- Job: carry one end of a toy robot's leg round on a crank, and keep two such cranks, one above the other, in step.
- Number: four in each robot, 800,000 a year.
- Datum: shaft axis, with zero at the outer face of the gear case.
- Shaft: steel, 3 mm, with a flat 0.8 from its axis, ending at +2.8.
- Crank radius 5.5. The leg's plate lies from +3.0 outward and has eyes of 4.15 diameter. On the upper crank, a 2 mm tapping screw with a 5.5 washer head keeps it on, bearing on the crank at +6.1.
- Idler: PA6, 11 teeth, module 0.8, shift +0.3, centres 13.23. The next crank's axis is 20 away.
- For assembly, a 1.5 pin comes out of a 1.6 hole in the case, 5.5 from the axis, opposite the crank.
- Loads: 355 N across the lower crank when a foot is pulled fore or aft with 67 N; 37 mN m through the teeth; 50 rpm.

The teeth, the crank pin and the flat of the bore are moulded in one piece. Nothing can then slip between them, and the step of the two cranks rests on the mesh alone. Acetal runs well in the leg's eye and against the PA6 idler.

Centres of 13.23 mm with 11 teeth give 22 on the disc. With a shift of -0.3 it is 18.7 mm across, which clears its neighbour at 20 mm by 1.3 mm.

The pin is 5 mm thick and cored to 1.6 mm for the screw. Under 355 N, about 1.65 mm out from the disc's face, a 4 mm pin would see 355 x 1.65 / 6 = 98 MPa. Acetal stands about 65, so it would miss that load by half. At 5 mm the pin sees 355 x 1.65 / 12.1 = 48 MPa.

The pin reaches 8 mm from the shaft's axis, and the tooth gaps go down to 7.56 mm. So it begins at the disc's face, where the mould parts, and the idler's teeth have to end 0.4 mm short of that face to pass under it. The two gaps under its edge take a little from its root, which leaves 355 x 1.65 / 10.7 = 55 MPa.

The designer of the leg's plate is asked for eyes of 5.15 mm, only as deep as the pin. Beyond the lower pin's end, the bore in the plate's peg stays as it is, so that the peg keeps its wall. The screw's washer head grows to 6.5 mm and its sink in the plate by the same 1 mm; the plate's groove ends 0.5 mm lower, to keep the wall between them.

The D-shaped bore is 0.05 mm under the shaft and grips it. It fits one way only, so a worker can't set the crank wrong. A hole of 1.6 mm across from the crank takes the assembly pin. A 6 mm hub, 0.2 mm high, keeps the teeth off the case.

The part in CadQuery (millimetres):

```python
"""Crank disc. Pin, teeth and flat are moulded in one, so the cranks' phase rests on the mesh alone. The hole across from the pin times it.
z counts from the robot's middle: the outer face of the gear case, the brief's zero, lies at z = 7.4."""

import math
import cadquery as cq

SCREW = {2.3: (1.8, 2.5, 4.8, 4.8), 2.0: (1.6, 2.2, 4.2, 4.2), 1.7: (1.3, 1.9, 3.6, 3.8)}
TIMING_MODULE = 0.8
BACKLASH = 0.08
DISC_TEETH = 22
PINION_SHIFT = 0.3
CRANK_R = 5.5
SHAFT_D = 3
SHAFT_FLAT = 0.8
PRESSED = -0.05
GATE_DIMPLE = (2.2, 0.4)
DISC_GATE = (0, 5)
DISC_HUB_X, DISC_X, DISC_END, CRANK_PIN_D, CRANK_PIN_END, TIMING_HOLE = 7.5, 7.7, 10.3, 5, 13.5, 1.6


def tan(degrees):
    return math.tan(math.radians(degrees))


def gear(teeth, start, end, shift, module):
    """An involute spur gear of 20 degrees, with a tooth on +x. A pinion, whose shift is positive, keeps its full thickness."""
    pitch = module * teeth / 2
    base, root, tip = pitch * math.cos(math.radians(20)), pitch + module * (shift - 1.25), pitch + module * (shift + 1)
    foot = max(root, base)
    thickness = module * (math.pi / 2 + 2 * shift * tan(20)) - BACKLASH * (shift <= 0)

    def involute(r):
        a = math.acos(min(base / r, 1))
        return math.tan(a) - a

    def at(r, way, k):
        half = thickness / (2 * pitch) + involute(pitch) - involute(r)
        a = 2 * math.pi * k / teeth + way * half
        return r * math.cos(a), r * math.sin(a)

    profile = cq.Workplane("XY", origin=(0, 0, start)).moveTo(*at(root, -1, 0))
    for k in range(teeth):
        if k:
            profile = profile.lineTo(*at(root, -1, k))
        if foot > root:
            profile = profile.lineTo(*at(foot, -1, k))
        profile = (
            profile.threePointArc(at((foot + tip) / 2, -1, k), at(tip, -1, k))
            .lineTo(*at(tip, 1, k))
            .threePointArc(at((foot + tip) / 2, 1, k), at(foot, 1, k))
        )
        if foot > root:
            profile = profile.lineTo(*at(root, 1, k))
    return profile.close().extrude(end - start)


def bore(d, start, end):
    """A bore with a lead-in at each end."""
    return (
        cq.Workplane("XZ")
        .polyline([(0, start), (d / 2 + 0.25, start), (d / 2, start + 0.25),
                   (d / 2, end - 0.25), (d / 2 + 0.25, end), (0, end)])
        .close()
        .revolve(360, (0, 0, 0), (0, 1, 0))
    )


def gate_dimple(at, face):
    """In a face that looks toward -z."""
    d, depth = GATE_DIMPLE
    return cq.Solid.makeCone(d / 2, d / 2 - depth * tan(20), depth, cq.Vector(*at, face), cq.Vector(0, 0, 1))


hub_height = DISC_X - DISC_HUB_X
hub = cq.Solid.makeCone(SHAFT_D, SHAFT_D - hub_height * tan(3), hub_height, cq.Vector(0, 0, DISC_X), cq.Vector(0, 0, -1))

# The pin begins at the disc's face, since it reaches over the tooth gaps, in which the idler runs
pin = (
    cq.Workplane("XY", origin=(CRANK_R, 0, DISC_END))
    .circle(CRANK_PIN_D / 2)
    .extrude(CRANK_PIN_END - DISC_END)
    .faces(">Z")
    .chamfer(0.3)
)

beyond_flat = (
    cq.Workplane("XY", origin=(SHAFT_FLAT + PRESSED / 2, 0, DISC_HUB_X))
    .box(SHAFT_D, 2 * SHAFT_D, DISC_END - DISC_HUB_X, centered=(False, True, False))
)
shaft_hole = bore(SHAFT_D + PRESSED, DISC_HUB_X, DISC_END).cut(beyond_flat)

screw_hole = (
    cq.Workplane("XY", origin=(CRANK_R, 0, DISC_X))
    .circle(SCREW[2.0][0] / 2)
    .extrude(CRANK_PIN_END - DISC_X)
)
timing_hole = (
    cq.Workplane("XY", origin=(-CRANK_R, 0, DISC_X))
    .circle(TIMING_HOLE / 2)
    .extrude(DISC_END - DISC_X)
)

result = (
    gear(DISC_TEETH, DISC_X, DISC_END, -PINION_SHIFT, TIMING_MODULE)
    .union(hub)
    .union(pin)
    .cut(shaft_hole)
    .cut(screw_hole)
    .cut(timing_hole)
    .cut(gate_dimple(DISC_GATE, DISC_X))
)
```
